Two of these, face to face, carry a rubber track on either side of a toothed star and turn on a fixed axle. All distances are from the track's middle, along the axle.

- The track's inner face runs at radius 90.5. Its drive lugs are 64 wide and need 3 play each side.
- The star ends at 35 and has a 48 bore.
- A sealed 6005 bearing (25 × 47 × 12) ends flush with the part at 66. Its outer ring turns under a load that keeps its direction.
- One of the two also carries a chain wheel: 58 bore, 7.2 thick, outer face at 66. Its chain's plates start at 55.2 and reach in to radius 44.6.
- Four M8 screws on a 72 circle clamp everything together.

Peak torque is 150 N m, and peak track pull 1.6 kN. Mud and water get everywhere. We build 120 a year, and want one part for both ends.

One part for both ends means each drum has the chain wheel's spigot, whether it is used or not. It costs one more diameter in the same turning, and saves a second part number.

I turn it from a sawn 6061 disc and anodise it. The rim stands from 35 to 50, which gives the lugs their 3 mm and the band a 15 mm tread, 11 mm of it flat between the chamfers. A 47.9 mm spigot, 4 mm long, centres the star. At the other end a 57.9 mm spigot takes the chain wheel against a shoulder at 58.8.

The bearing's outer ring turns under a load that keeps its direction and would creep in a loose seat, so the seat is 46.98 mm, a light press. A 41 mm bore behind it leaves a shoulder.

At peak torque each screw's share is 150 / 0.036 / 4 = 1.04 kN, which clamping friction carries. The 88 mm hub surrounds the screws and stays 0.6 mm inside the chain's plates. Eight 25 mm holes through the disc save weight and still leave 12 mm under the track.

CAD program (build123d, mm):

```python
"""Sprocket drum."""

import math
from functools import cache
from build123d import *

CLEAR = {3: 3.4, 4: 4.5, 5: 5.5, 6: 6.6, 8: 9, 10: 11, 12: 13.5, 16: 18}
LEAD_IN, SLIP, PRESS = 0.5, 0.1, 0.02  # chamfer of seats and ends; play of a spigot in its bore; grip of a pressed ring
TRACK_BAND = 10
TRACK_PITCH = 60
LUG_W = 64
LUG_PLAY = 3
GUIDE = LUG_W / 2 + LUG_PLAY  # from the track's middle to the inner face of every wheel
POCKETS = 10
DRUM_R = round(POCKETS * TRACK_PITCH / math.tau - TRACK_BAND / 2, 1)
BALL_BEARINGS = {"6001": (12, 17.1, 28, 8), "6004": (20, 27, 42, 12), "6005": (25, 32, 47, 12)}  # bore, inner ring, outside, width
TIGHT_OUTSIDE = {"6005"}  # only the ring that turns is pressed: the outer one in this drum, the inner one where a shaft turns
SEATS = {number: (outside - PRESS if number in TIGHT_OUTSIDE else outside, width) for number, (_, _, outside, width) in BALL_BEARINGS.items()}  # N7, or H7
DRUM_HALF, DRUM_RIM, DRUM_HUB, DRUM_SPIGOT, STAR_SPIGOT, DRUM_BORE, DRUM_BOLT_R, DRUM_HOLES = 66, (GUIDE, 50), 88, 58, 48, 41, 36, (8, 66, 25)
TOOTH_T = 7.2
DOWN = (Align.CENTER, Align.CENTER, Align.MAX)


def polar(radius, angle, centre=(0, 0)):
    return centre[0] + radius * math.cos(math.radians(angle)), centre[1] + radius * math.sin(math.radians(angle))


def ring(radius, count, start=0, z=0):
    return [Pos(*polar(radius, start + k * 360 / count), z) for k in range(count)]


def outline(*corners, treat=fillet):
    """A face through corners (u, v), or (u, v, size) where the corner is rounded or chamfered."""
    with BuildSketch() as sketch:
        Polygon(*[c[:2] for c in corners], align=None)
        for corner in corners:
            if len(corner) == 3:
                treat(sketch.vertices().sort_by_distance(corner[:2])[0], corner[2])
    return sketch.sketch


def turned(*corners):
    """Revolves a half section of (diameter, z) or (diameter, z, chamfer) about Z."""
    revolve(Plane.XZ * outline(*[(c[0] / 2, *c[1:]) for c in corners], treat=chamfer), Axis.Z)


def drill(places, d, depth):
    """Holes down from places whose z points out of the work."""
    with Locations(*places):
        Cylinder(d / 2, depth, align=DOWN, mode=Mode.SUBTRACT)


@cache
def make_sprocket_drum():
    seat, width = SEATS["6005"]
    spigot, shoulder = DRUM_SPIGOT - SLIP, DRUM_HALF - TOOTH_T
    with BuildPart() as drum:
        turned((DRUM_BORE, GUIDE - 4), (STAR_SPIGOT - SLIP, GUIDE - 4, LEAD_IN), (STAR_SPIGOT - SLIP, GUIDE), (2 * DRUM_R, DRUM_RIM[0], 2), (2 * DRUM_R, DRUM_RIM[1], 2),
               (DRUM_HUB, DRUM_RIM[1]), (DRUM_HUB, shoulder, LEAD_IN), (spigot, shoulder), (spigot, DRUM_HALF, LEAD_IN), (seat, DRUM_HALF, LEAD_IN), (seat, DRUM_HALF - width), (DRUM_BORE, DRUM_HALF - width))
        drill(ring(DRUM_BOLT_R, 4, 45, shoulder), CLEAR[8], shoulder)
        drill(ring(DRUM_HOLES[1], DRUM_HOLES[0], z=DRUM_RIM[1]), DRUM_HOLES[2], DRUM_RIM[1])
    return drum.part


result = make_sprocket_drum()
```
